- Holds a 1.35 kg battery pack in its box on a wheeled walker that gets knocked about and travels in vans.
- Datum: middle of the box's rear wall, inner face. The pack is 132 mm wide and 52 mm deep.
- A foam pad behind the pack is 8 mm thick when free and should be squeezed to 6 mm.
- Foam cushions above and below the pack, 13 mm thick when free, fill gaps of 8.5 mm to the box.
- Two M4 nuts stand 2 mm proud of the wall, 160 mm apart, either side of the pack. Screw heads are 7.6 mm across.
- The box is 191 mm wide inside. Fittings on the lid need the space beyond 63 mm from the wall.
- The pack must come out for service with a hex key.
- 100 a year.

A bent strip over the pack does the job with two screws. I laser cut it from 1.5 mm 5052 sheet, which bends without cracking, and fold it to a hat 30 mm wide.

The top's underside lies 58 mm from the wall: 6 mm of squeezed foam plus the 52 mm pack. Tightening the screws therefore presses the foam by 2 mm, and the pack can't rattle between wall and strap. The strap doesn't stop it from sliding up or down; the cushions do. The top ends at 59.5 mm, short of the lid's fittings.

The legs stand 134.5 mm apart inside, which leaves 1.25 mm on each side of the pack. The feet rest on the raised nuts and reach 88 mm from the middle, 7.5 mm short of the box's sides. The 4.5 mm holes lie far enough out to leave 7.45 mm between screw head and leg.

The part in OpenSCAD (millimetres):

```openscad
// Battery strap. A hat over the pack, whose feet stand on the clinch nuts of the rear wall.

$fn = 96;
eps = 0.01;

SIDES = [-1, 1];  // toward -x, then +x
CLEAR_M4 = 4.5;
BOX_T = 1.5;
PACK_W = 132;
PACK_D = 52;
PACK_PAD = 6;
STRAP_PITCH = 160;
STRAP_W = 30;

x = PACK_W / 2 + 2;
foot = 2 + BOX_T / 2;
top = PACK_PAD + PACK_D + BOX_T / 2;
end = STRAP_PITCH / 2 + 8;

function unit(v) = v / norm(v);
function heading(v) = atan2(v[1], v[0]);
function normal(a) = [-sin(a), cos(a)];

// The arc of one bend at b, shifted to the left of the centre line by side.
function bend(a, b, c, radius, side) =
    let (
        u = unit(b - a),
        v = unit(c - b),
        turn = atan2(cross(u, v), u * v),
        r = sign(turn) * radius,
        start = heading(u),
        centre = b - u * radius * tan(abs(turn) / 2) + r * normal(start),
        steps = ceil($fn * abs(turn) / 360)
    )
    [for (i = [0 : steps]) centre - (r - side) * normal(start + turn * i / steps)];

// One edge of a bent strip, from its centre line.
function edge(points, radius, side) =
    let (n = len(points))
    [
        points[0] + side * normal(heading(points[1] - points[0])),
        for (i = [1 : n - 2])
            each bend(points[i - 1], points[i], points[i + 1], radius, side),
        points[n - 1] + side * normal(heading(points[n - 1] - points[n - 2]))
    ];

// The section of a bent strip, from its centre line.
module band(points, thickness, radius) {
    left = edge(points, radius, thickness / 2);
    right = edge(points, radius, -thickness / 2);
    polygon(concat(right, [for (i = [len(left) - 1 : -1 : 0]) left[i]]));
}

// Holes that run from each place against its z axis.
module drill(places, d, depth) {
    for (p = places)
        translate(p - [0, 0, depth + eps])
            cylinder(d = d, h = depth + 2 * eps);
}

difference() {
    rotate([90, 0, 0])
        linear_extrude(STRAP_W, center = true)
            band([[-end, foot], [-x, foot], [-x, top], [x, top], [x, foot], [end, foot]],
                 BOX_T, 1.5 * BOX_T);
    drill([for (s = SIDES) [s * STRAP_PITCH / 2, 0, 2 + BOX_T]], CLEAR_M4, BOX_T);
}
```
